- The visible top of a robot's round base. It closes the windows in the steel deck plate below. Positions (x, y) from the axis, front at −y.
- Rim: a light ring, inside radius 249.5, whose top stands 3 mm above the plate.
- Mast: eight M6 bolts at x = ±75 and ±175, y = −106.5 and 105, each on a steel spacer 16 mm across and 3 mm high. They must clamp steel only.
- Four countersunk M6 screws at (±135, ±76), heads 13.5 mm, must be reachable with the cover on.
- M4 threads in the plate: four on radius 225 at 45° to the axes, and four for a control case at (±24, 134 and 190).
- A grommet's flange, 31 mm across, dips in at (0, 162).
- The control case, under 1 kg, stands on this piece; other equipment must bear on the steel. Make 10 a year.

A flat disc that hides windows and carries only a light case can be plastic. I cut it by laser from 3 mm ABS sheet coloured dark blue, so it needs no paint and lies flush with the light ring. The radius is 249 mm, leaving 0.5 mm at the rim.

The plastic must stay out of the mast's load path. The holes round the mast's spacers are 17 mm, but the mast's rails are 36 mm wide and reach past them over the cover. Sheet sold as 3 mm can come 5% over, at 3.15 mm; on spacers 3 mm high the bolts would then clamp ABS and could loosen as it creeps. So I ask the spacers' designer to make them 3.3 mm high instead of 3, which leaves 0.15 mm over such a sheet. A thinner cover would clear the rails too, but their ends would still rest on the light ring, which the higher spacers also lift them off. The holes over the countersunk screws are 15 mm, so deck and mast can be unscrewed as one unit without taking the cover off.

Eight 5 mm holes pass the M4 screws, with room for the sheet to grow when warm. A 34 mm hole clears the grommet.

The model, in build123d:

```python
"""Top cover. The top plate's four screws are reached through it, so that deck and mast lift off as one."""

import math
from build123d import *

COVER_T, COVER_SCREW_R, COVER_SCREW_AZ = 3, 225, (45, 135, 225, 315)
TOP_R = 249
PILLAR = (135, 76)
TRUNK_Y = 162
GROMMET_HOLE = 25
ANGLE_T = 1.5
SLOT_LINE = 20
TOWER = 85
DECK_BOLT_X = (-175, -75, 75, 175)
CASE_SCREWS = (24, 28)
CLEAR = {2.5: 2.9, 3: 3.4, 4: 4.5, 5: 5.5, 6: 6.6, 8: 8.5}
UP = (Align.CENTER, Align.CENTER, Align.MIN)
SUB = Mode.SUBTRACT


def four(x, y, about=(0, 0)):
    return [(about[0] + i * x, about[1] + j * y) for i in (-1, 1) for j in (-1, 1)]


def around(azimuth, r):
    return r * math.sin(math.radians(azimuth)), -r * math.cos(math.radians(azimuth))


def holes(points, d, plane=Plane.XY):
    with BuildSketch(plane) as sketch:
        with Locations(*points):
            Circle(d / 2)
    return sketch.sketch


PILLARS = four(*PILLAR)
COVER_SCREWS = [around(a, COVER_SCREW_R) for a in COVER_SCREW_AZ]
DECK_BOLTS = [(x, y) for y in (-TOWER - ANGLE_T - SLOT_LINE, TOWER + SLOT_LINE) for x in DECK_BOLT_X]
CASE_FEET = four(*CASE_SCREWS, (0, TRUNK_Y))
SINK = {3: 6.8, 6: 13.5}  # countersinks for ISO 10642

with BuildPart() as cover:
    Cylinder(TOP_R, COVER_T, align=UP)
    for d, points in ((17, DECK_BOLTS), (SINK[6] + 1.5, PILLARS), (CLEAR[4] + 0.5, COVER_SCREWS + CASE_FEET), (GROMMET_HOLE + 9, [(0, TRUNK_Y)])):
        extrude(holes(points, d), COVER_T, mode=SUB)

result = cover.part
```
